- Under the deck of a slide stainer, this part catches rinse water and spills, and encloses the air from which vapour is drawn.
- Datum: turret axis at the bench; y rear, angles from x (right).
- Deck underside z 148 mm, on four pillars at radius 91, at 45°, 135°, 225° and 315°, with 8 mm sleeves. Its vents start at radius 122.5. The turret needs a 160 mm bore.
- Housing ledge: z 144, with a foam ring at radius 310 to 314, 2 mm thick when squeezed.
- Vessels hang to z 57, out to radius 290. Two feed elbows reach z 38.3 at y 201.
- Drain socket: 25 mm spigot, 13 mm long from y 289.5 to 302.5, 19 mm bore, at x 0, z 44, facing the rear.
- Wall ports: hoses 10 mm at 75° and 90°, z 101; level switch M10 at 60°, z 85; fume grommet 40 mm at 42.5°, z 112.
- Bumper tops: (±130, 213) z 34; (±160, -169) z 44.
- Blocked drain: 13 kg of water. Xylene, alcohols, 10 to 40 °C.
- 150 a year.

A ring-shaped trough over 600 mm across, at 150 a year, suits vacuum forming on a single-sided tool. HDPE suits water and alcohols and can be welded to an HDPE socket; its life with xylene is to be tested.

- The skin is 3 mm thick. Its walls have 3° of draft and the floor's edges an 8 mm radius, so it releases and does not thin at sharp corners.
- The floor falls 1.5° to the rear, from about z 50 to z 35. That leaves about 7 mm under the front vessels and 1 mm under the feed elbows. It ends 0.5 mm above the lowest line of the drain's bore, so little water stays.
- The inner wall starts at radius 114, inside the vents, so their air enters the trough.
- A flat rim out to radius 316 backs the foam ring.
- The level switch at z 85 lies below the fume port's edge at 112 - 20 = 92, so it trips first.
- Holes of 9.5 mm clear the sleeves, which carry the deck screws' clamping force instead of the plastic.

CAD program (build123d, mm):

```python
"""Basin."""

import math
from functools import cache
from build123d import *

ON = (Align.CENTER, Align.CENTER, Align.MIN)
CUT = Mode.SUBTRACT


def tan(degrees):
    return math.tan(math.radians(degrees))


def polar(r, degrees, *z):
    return (r * math.cos(math.radians(degrees)), r * math.sin(math.radians(degrees)), *z)


WALL = 4
DRAFT = 3
LEDGE_Z = 148
DECK_BORE = 160
PILLARS = [polar(91, 45 + 90 * k) for k in range(4)]
BASIN_WALL, BASIN_R, BASIN_CORE_R, BASIN_RIM_R, SLEEVE_HOLE = 3, 303, 114, 316, 9.5
RIM_GAP = 2
RIM_Z = LEDGE_Z - WALL - RIM_GAP
DRAIN_Z = 44
DRAIN_Y = 302.5
DRAIN_SPIGOT = (25, 13)
DRAIN_BORE = 19
FALL, SUMP_Y, SUMP_Z = 1.5, DRAIN_Y - DRAIN_SPIGOT[1], DRAIN_Z - DRAIN_BORE / 2 + 0.5
HOSE_PORTS = ((75, 101), (90, 101))
LEVEL_PORT = (60, 85)
PORT_D = 10
FUME_PORT = (42.5, 112)
FUME_PORT_D = 40


def rounded(*corners):
    """An outline from corners (x, y) or (x, y, radius)."""
    with BuildSketch() as s:
        Polygon(*[c[:2] for c in corners], align=None)
        for x, y, r in (c for c in corners if len(c) > 2):
            fillet(s.vertices().sort_by_distance((x, y, 0))[0], r)
    return s.sketch


@cache
def basin_room(grow):
    """All that lies above the basin's wet face, grown by so much."""
    rim, lean = RIM_Z, RIM_Z * tan(DRAFT)
    with BuildPart() as p:
        with BuildSketch(Plane.XZ):
            add(rounded((-20, LEDGE_Z), (BASIN_CORE_R, LEDGE_Z, 8), (BASIN_CORE_R + lean, 0), (BASIN_R - lean, 0), (BASIN_R, rim, 7), (BASIN_R + 50, rim), (BASIN_R + 55, rim + 20), (-20, rim + 20)))
            if grow:
                offset(amount=grow, kind=Kind.INTERSECTION)
            split(bisect_by=Plane.YZ)
        revolve(axis=Axis.Z)
        split(bisect_by=Plane((0, SUMP_Y, SUMP_Z)).rotated((-FALL, 0, 0)).offset(-grow))
        fillet(p.faces().sort_by(Axis.Z)[0].edges(), 8 + grow)
    return p.part


BASIN_PORTS = [(*port, PORT_D) for port in HOSE_PORTS] + [(*LEVEL_PORT, PORT_D + 0.5), (*FUME_PORT, FUME_PORT_D)]

with BuildPart() as p:
    add(basin_room(BASIN_WALL))
    add(basin_room(0), mode=CUT)
    Cylinder(BASIN_RIM_R, LEDGE_Z + 1, align=ON, mode=Mode.INTERSECT)
    Hole(DECK_BORE / 2)
    with Locations(*PILLARS):
        Hole(SLEEVE_HOLE / 2)
    with Locations(Pos(0, SUMP_Y, DRAIN_Z) * Rot(-90, 0, 0)):
        Cylinder(DRAIN_SPIGOT[0] / 2 + 0.05, 30, align=ON, mode=CUT)
    for angle, z, d in BASIN_PORTS:
        with Locations(Rot(0, 0, angle) * Pos(BASIN_R, 0, z) * Rot(0, 90, 0)):
            Cylinder(d / 2, 30, mode=CUT)

result = p.part
```
